Above the load bay of a delivery robot lies a 65 mm high space with moving door arms. Its tail half, 180° round the robot's axis, needs a cover that keeps fingers out. One piece stands on the floor of this space and an identical one hangs upside down from its ceiling.

Heights are from that floor, bearings from the tail. The right door's arm is 6 mm thick and sweeps through at 21 to 27 mm high, from bearing 10° on. The left one does the same on its own side at 37 to 43 mm. Both arms widen from a radius of 203 outward, so stay inside that; inside the cover, keep outside a radius of 194, clear of screw heads on the floor. No opening may exceed 10 mm. Small brackets glued to the inner face will hold each piece. It gets wiped with disinfectant. 400 a year.

The cover is a half cylinder with a stepped edge. I cut it flat from 3 mm ABS and bend it hot over a drum, so one simple drum serves for tooling. It lies between radii of 197 and 200, which clears the arms' wide heads by 3 mm.

The edge's steps make one shape work both ways up. Standing, its top is 36 mm high on the left, 31.5 in the middle and 20 on the right. Turned over about a height of 32, the second piece comes down to 28 on the right and 44 on the left. That leaves an 8 mm slot for each arm, with 1 mm above and below it, and a 1 mm seam in the middle where no arm passes.

The steps are at 9° and -9.3°, not mirrored exactly. The 0.3° is about 1 mm at this radius and keeps the upright edges of the two pieces apart. The foot starts 0.5 mm above the floor, so it never rocks on it.

The part in build123d (millimetres):

```python
"""Fascia. Two of these, the upper one turned over, shut off the door drives. They leave a slot of 8 for each spoke, over 20 from any pinch.
Here z counts from the ground, and the floor of the space lies at ROOF_TOP, 965; the tail is -y and the right +x."""

from build123d import *

BASE_R = 250
SEAM = 1
PLATE_T = 5
PLATE_Z = 26
DECK_Z = 248
ROOF_Z = 960
BEARING = (12, 28, 8)
PIVOT_COLLAR = 5
ROCKER_T = 6
FASCIA_R = (197, 200)
FASCIA_SPAN = 180
FASCIA_SLOT_AT = 9
BALL_W = 10
PLATE_TOP, DECK_TOP, ROOF_TOP = (z + PLATE_T for z in (PLATE_Z, DECK_Z, ROOF_Z))
LOW_ROCKER_Z = ROOF_TOP + PIVOT_COLLAR + 2 * BEARING[2]
LINK_Z = (LOW_ROCKER_Z + ROCKER_T, LOW_ROCKER_Z + ROCKER_T + BALL_W)
FASCIA_Z = (ROOF_TOP + SEAM / 2, LINK_Z[1] - SEAM)
FASCIA_STEPS = [(-FASCIA_SLOT_AT - 0.3, (sum(LINK_Z) - SEAM) / 2), (FASCIA_SLOT_AT, LOW_ROCKER_Z - SEAM)]  # from this bearing on, its edge is so high


def outline(*corners):
    """A polygon; a third number rounds that corner."""
    with BuildSketch() as section:
        with BuildLine():
            Polyline(*[c[:2] for c in corners], close=True)
        make_face()
        for x, y, r in (c for c in corners if len(c) == 3):
            fillet(section.vertices().sort_by_distance((x, y, 0))[0], r)
    return section.sketch


def box_section(radii, heights):
    return outline((radii[0], heights[0]), (radii[1], heights[0]), (radii[1], heights[1]), (radii[0], heights[1]))


def swept_round(section, span=360, mode=Mode.ADD):
    """Revolves a section (radius, height) about z, evenly to both sides of -y."""
    revolve(Rot(0, 0, 0 if span == 360 else -90 - span / 2) * (Plane.XZ * section), Axis.Z, span, mode=mode)


with BuildPart() as fascia:
    swept_round(box_section(FASCIA_R, FASCIA_Z), FASCIA_SPAN)
    for bearing, z in FASCIA_STEPS:
        with Locations(Pos(0, 0, z) * Rot(0, 0, bearing)):
            Box(BASE_R, 2 * BASE_R, FASCIA_Z[1] - z, align=(Align.MIN, Align.CENTER, Align.MIN), mode=Mode.SUBTRACT)

result = fascia.part
```
